- Closes the back of a plate washer's hood and carries its connections. 300 a year.
- Datum: x from the case's left side, z from the bench.
- Hood: inner walls at x 143.9 and 346.5 at z 10, both leaning inward 1 degree; roof at z 132. An M4 screw comes through the left wall at z 118, 12 ahead of the panel's outer face.
- Base flange: up to z 28, M4 nuts at x 172, 245 and 318, z 20.
- Splash wall at x 233: M4 nuts at x 222, z 54 and 102. Wet to its left, electrics to its right.
- To place on the wet side: a 0.36 kg pump (42.3 square motor, M3 screws 56 apart) and two M10 hose fittings.
- On the dry side: mains inlet (27 x 47, M3 40 apart), DE-9 socket, three M8 sockets.
- A 75 W supply inside needs air.
- Plugs push with 50 N. Earth it.

A metal panel can be earthed and doesn't burn beside the mains inlet. I take 1.5 mm DC01, laser-cut, bent and powder coated, with the earth point masked.

The outline follows the hood's lean and ends at z 130, just under the roof. Flanges 20 deep along the top and both sides stiffen it against the pump and the plugs. The side flanges start 20 above the foot, clear of the base's flange. The left one holds a clinch nut for the hood's screw, so the panel supports the hood there.

The pump sits at x 184 over a 44 mm square opening that its own flange covers. The hose fittings lie below it, at z 38. The mains inlet is at x 305, farthest from the wet side, with the small sockets between.

Two pairs of 32 x 3 slots, low and high, let warm air rise through. None lies above the inlet, where a drip could enter. Pump and inlet get clinch nuts, so that their screws can be undone from outside with the hood closed.

CAD program (CadQuery, mm):

```python
"""Rear panel."""

import math
import cadquery as cq

FRONT = (0, -1, 0)
UP = (0, 0, 1)


def sin(degrees):
    return math.sin(math.radians(degrees))


def cos(degrees):
    return math.cos(math.radians(degrees))


def tan(degrees):
    return math.tan(math.radians(degrees))


def pair(middle, pitch):
    return [middle - pitch / 2, middle + pitch / 2]


CLEAR = {3: 3.4, 4: 4.5}
CLINCH = {3: 4.2, 4: 5.4}  # holes for self-clinching nuts and standoffs
WIDTH, DEPTH, FOOT_H, DECK_Z = 350, 420, 10, 46
SHEET = 1.5
BEND_R = 1.5
BEND = SHEET + BEND_R
HOOD_X = 141
WALL, DRAFT = 3.5, 1
NOSE_Y = (DECK_Z - FOOT_H) * tan(DRAFT)
HOOD_REAR_SCREW = (408, 118)  # y and z, through the left wall
SKIRT_Z, FLANGE_H = 20, 18  # screw line and height of the base's flanges
NEMA = 42.3
REAR_X, REAR_TOP, REAR_GAP, REAR_RETURN = 245, 130, 0.5, 20
REAR_XS = (HOOD_X - NOSE_Y + WALL / cos(DRAFT), WIDTH - WALL - REAR_GAP)  # the panel stands between the hood's walls, under its eave
REAR_SCREW_XS = [REAR_X + 73 * k for k in (-1, 0, 1)]
PUMP_AT = (184, 82)
PUMP_SCREWS = 56
BULKHEAD_AT, EXHAUST_AT, BULKHEAD_D = (205, 38), (166, 38), 10
INLET_AT = (305, 68)
INLET_W = 27
INLET_H = 47
INLET_SCREWS = 40
SERIAL_AT, SERIAL_SCREWS = (260, 102), 25
LEVEL_SOCKETS, VALVE_SOCKET, LEVEL_SOCKET_D = [(248, 78), (268, 78)], (258, 60), 8
VENT_L, VENT_W, VENT_PITCH = 32, 3, 7
REAR_VENTS = [(x, z + VENT_PITCH * k) for x, z in ((258, 38), (258, 113)) for k in range(2)]  # none lies over the mains inlet
SPLASH_SCREW_X = 222
SPLASH_SCREW_ZS = [54, 102]
PANEL_BOND_AT = (283, 34)


def flange(at, out, up, height):
    """The section of a flange that leaves a sheet's edge at a point of its outer face."""
    normal = cq.Vector(out).cross(cq.Vector(up))
    return (
        cq.Workplane(cq.Plane(origin=at, xDir=out, normal=normal))
        .moveTo(0, 0)
        .threePointArc((BEND * sin(45), BEND - BEND * cos(45)), (BEND, BEND))
        .lineTo(BEND, height)
        .lineTo(BEND_R, height)
        .lineTo(BEND_R, BEND)
        .threePointArc((BEND_R * sin(45), BEND - BEND_R * cos(45)), (0, SHEET))
        .close()
    )


def leaning(left, right, bottom, top):
    """The corners of a shape that narrows upward by the hood's draft."""
    lean = (top - bottom) * tan(DRAFT)
    return [(left, bottom), (right, bottom), (right - lean, top), (left + lean, top)]


def wall_plane(y):
    """A workplane with the product's x and z, whose normal points to the front."""
    return cq.Workplane("XZ", origin=(0, y, 0))


LEFT_SIDE = cq.Plane(
    origin=(HOOD_X + (HOOD_REAR_SCREW[1] - DECK_Z) * tan(DRAFT), *HOOD_REAR_SCREW),
    xDir=FRONT,
    normal=(-cos(DRAFT), 0, sin(DRAFT)),
)
PUMP_FIXINGS = [(PUMP_AT[0], z) for z in pair(PUMP_AT[1], PUMP_SCREWS)]
INLET_FIXINGS = [(x, INLET_AT[1]) for x in pair(INLET_AT[0], INLET_SCREWS)]
SERIAL_FIXINGS = [(x, SERIAL_AT[1]) for x in pair(SERIAL_AT[0], SERIAL_SCREWS)]

top, above_flanges = REAR_TOP - BEND, FLANGE_H + 2
outline = leaning(REAR_XS[0] + BEND / cos(DRAFT), REAR_XS[1] - BEND / cos(DRAFT), FOOT_H, top)
(left, _), (right, _) = outline[3], outline[2]

panel = wall_plane(DEPTH).polyline(outline).close().extrude(SHEET)
panel = panel.union(flange((left + 2, DEPTH, top), UP, FRONT, REAR_RETURN).extrude(right - left - 4))
for (x, z), side in zip(outline, (-1, 1)):
    along = cq.Vector(-side * sin(DRAFT), 0, cos(DRAFT))
    out = cq.Vector(side * cos(DRAFT), 0, sin(DRAFT))
    start = cq.Vector(x, DEPTH, z) + along * above_flanges
    length = top - FOOT_H - above_flanges - 1
    # the section's normal points up on the left and down on the right
    panel = panel.union(flange(start, out, FRONT, REAR_RETURN).extrude(-side * length))

panel = panel.cut(
    cq.Workplane(LEFT_SIDE).workplane(offset=-WALL).circle(CLINCH[4] / 2).extrude(2 * SHEET, both=True)
)

for d, places in (
    (CLEAR[4], [(x, SKIRT_Z) for x in REAR_SCREW_XS] + [(SPLASH_SCREW_X, z) for z in SPLASH_SCREW_ZS]),
    (CLINCH[3], PUMP_FIXINGS + INLET_FIXINGS),
    (CLEAR[3], SERIAL_FIXINGS),
    (4, [PANEL_BOND_AT]),
    (BULKHEAD_D + 0.4, [BULKHEAD_AT, EXHAUST_AT]),
    (LEVEL_SOCKET_D + 0.4, [*LEVEL_SOCKETS, VALVE_SOCKET]),
):
    panel = panel.cut(wall_plane(DEPTH).pushPoints(places).circle(d / 2).extrude(SHEET))

for at, width, height in (
    (PUMP_AT, NEMA + 1.7, NEMA + 1.7),
    (INLET_AT, INLET_W + 1, INLET_H + 1),
    (SERIAL_AT, 18.4, 10.4),  # DE-9 cut-out
):
    panel = panel.cut(wall_plane(DEPTH).center(*at).rect(width, height).extrude(SHEET).edges("|Y").fillet(2))

panel = panel.cut(wall_plane(DEPTH).pushPoints(REAR_VENTS).slot2D(VENT_L, VENT_W).extrude(SHEET))

result = panel
```
